A tractor's nose has a wrap-round window for its lights. Behind it we need a dark backing that carries two headlamps and hides a radar. Datum: the nose's floor line is z = 0; x runs rearward.

- The window spans z = 112 to 346 and runs round both sides to x = −1,698, where its tips are rounded.
- The nose's inner surface is at about x = −2,421 on the centre line (z = 248), and about y = ±422 at x = −1,871 (z = 205).
- The lamps are 10 mm thick, shaped to the backing and bonded to its outside. They must sit below the nose's surface. Their leads pass at x = −2,050, z = 250.
- A 77 GHz radar looks forward from x = −2,383, z = 230, through the backing.
- An ASA floor at z = 0 is there to cement to.
- Rain and mud hit it. 50 a year.

The backing repeats the nose's own curve, set 26 mm back and drawn in by 7% of its width. It therefore lies roughly 25 to 35 mm under the nose's surface at front and sides, and the 10 mm lamps stay sunk and protected.

It is formed over a plug from black ASA sheet, to a 6 mm wall. Being coloured through, it needs no paint in front of the radar, and it cements well to the ASA floor. What the formed wall does to the radar's signal has to be tested.

It stands on the floor at z = 0, rises to 375 and ends at x = −1,660. That is 29 mm above the window and 38 mm behind its tips, so no edge shows. Two 13 mm holes, square to the surface, take the lamp leads.

CAD program (FreeCAD, mm):

```python
"""Lamp recess."""

import math

import FreeCAD as App
import Part
from FreeCAD import Vector

LEFT, RIGHT = SIDES = (-1, 1)
WALL = 6
SKIN = [  # the cage of the shell's inside, from the nose to the tail; each row runs from the rim up to the centre line
    [(-2100, 460, -470), (-2210, 432, -350), (-2355, 365, -250), (-2443, 245, -200), (-2459, 100, -180), (-2461, 0, -180)],
    [(-2060, 462, -410), (-2180, 416, -180), (-2333, 345, -10), (-2418, 235, 95), (-2436, 100, 125), (-2438, 0, 125)],
    [(-2010, 466, -350), (-2120, 414, -60), (-2283, 332, 200), (-2385, 218, 345), (-2406, 95, 378), (-2408, 0, 380)],
    [(-1940, 472, -290), (-2025, 425, 20), (-2170, 360, 320), (-2268, 240, 443), (-2305, 110, 461), (-2310, 0, 463)],
    [(-1830, 482, -240), (-1870, 446, 70), (-1920, 404, 340), (-1960, 300, 456), (-1980, 140, 481), (-1980, 0, 483)],
    [(-1550, 503, -200), (-1550, 474, 90), (-1550, 428, 345), (-1550, 318, 440), (-1550, 150, 459), (-1550, 0, 461)],
    [(-1100, 538, -190), (-1100, 511, 70), (-1100, 456, 315), (-1100, 335, 398), (-1100, 160, 420), (-1100, 0, 422)],
    [(-650, 570, -190), (-650, 541, 50), (-650, 466, 280), (-650, 335, 368), (-650, 160, 390), (-650, 0, 394)],
    [(-250, 592, -190), (-250, 561, 40), (-250, 468, 250), (-250, 332, 347), (-250, 160, 386), (-250, 0, 394)],
    [(50, 588, -190), (50, 556, 30), (50, 458, 225), (50, 330, 316), (50, 160, 344), (50, 0, 350)],
    [(220, 560, -190), (220, 526, 20), (220, 448, 195), (220, 340, 290), (220, 170, 280), (220, 0, 290)],
    [(330, 532, -190), (330, 496, 20), (330, 444, 175), (330, 355, 258), (330, 215, 130), (330, 0, 110)],
    [(480, 490, -190), (480, 456, 10), (480, 426, 125), (480, 365, 195), (480, 245, 20), (480, 0, 0)],
]
RECESS_BACK, RECESS_SCALE, RECESS_TOP, RECESS_END = 26, (1, 0.93, 0.97), 375, -1660
LEAD_HOLE = 13
LAMP_LEAD = (-2050, 250)


def block(x, y, z):
    """A box between two values on each axis."""
    return Part.makeBox(x[1] - x[0], y[1] - y[0], z[1] - z[0], Vector(x[0], y[0], z[0]))


def faired(cage, steps=4):
    """Points on the cubic B-spline that a cage of points controls; it ends on the cage's ends."""
    cage = [cage[0] * 2 - cage[1], *cage, cage[-1] * 2 - cage[-2]]
    spans = [(k, i / steps) for k in range(len(cage) - 3) for i in range(steps)] + [(len(cage) - 4, 1)]
    return [(cage[k] * (1 - t) ** 3 + cage[k + 1] * (3 * t**3 - 6 * t * t + 4) + cage[k + 2] * (-3 * t**3 + 3 * t * t + 3 * t + 1) + cage[k + 3] * t**3) * (1 / 6) for k, t in spans]


def skin(back=0, factors=(1, 1, 1)):
    """The inside face of the shell, on which it is formed."""
    fx, fy, fz = factors
    rows = [[Vector(x * fx + back, side * y * fy, z * fz) for side, half in ((LEFT, row), (RIGHT, row[-2::-1])) for x, y, z in half] for row in SKIN]
    points = [faired(list(column)) for column in zip(*map(faired, rows))]
    degree, continuity, tolerance = 3, 2, 0.3
    surface = Part.BSplineSurface()
    surface.approximate(points, degree, degree, continuity, tolerance, ParamType="ChordLength")
    return surface


def below(surface):
    """The solid from a surface down to well under the recess."""
    return surface.toShape().extrude(Vector(0, 0, -1000))


def raised(surface, depth):
    """The surface at a distance from another, on its upper side."""
    u0, u1, v0, v1 = surface.bounds()
    normal = surface.normal((u0 + u1) / 2, (v0 + v1) / 2)
    return Part.OffsetSurface(surface, math.copysign(depth, normal.z))


def seat(surface, start, end):
    """The point and normal on the outside of a formed sheet, where a line from start to end meets it."""
    hits = Part.LineSegment(start, end).intersectCS(surface)[0]
    point = min((Vector(p.X, p.Y, p.Z) for p in hits), key=lambda p: (p - start).Length)
    normal = surface.normal(*surface.parameter(point))
    normal = normal * -math.copysign(1, normal.dot(end - start))
    return point + normal * WALL, normal


def lead_hole(surface, side):
    start = Vector(LAMP_LEAD[0], side * 900, LAMP_LEAD[1])
    end = Vector(LAMP_LEAD[0], 0, LAMP_LEAD[1])
    point, normal = seat(surface, start, end)
    return Part.makeCylinder(LEAD_HOLE / 2, 6 * WALL, point - normal * (3 * WALL), normal)


recess_skin = skin(RECESS_BACK, RECESS_SCALE)

recess = block((-2600, RECESS_END), (-700, 700), (0, RECESS_TOP))
recess = recess.common(below(raised(recess_skin, WALL)))
recess = recess.cut(below(recess_skin))
for side in SIDES:
    recess = recess.cut(lead_hole(recess_skin, side))

result = recess
Part.show(result)
```
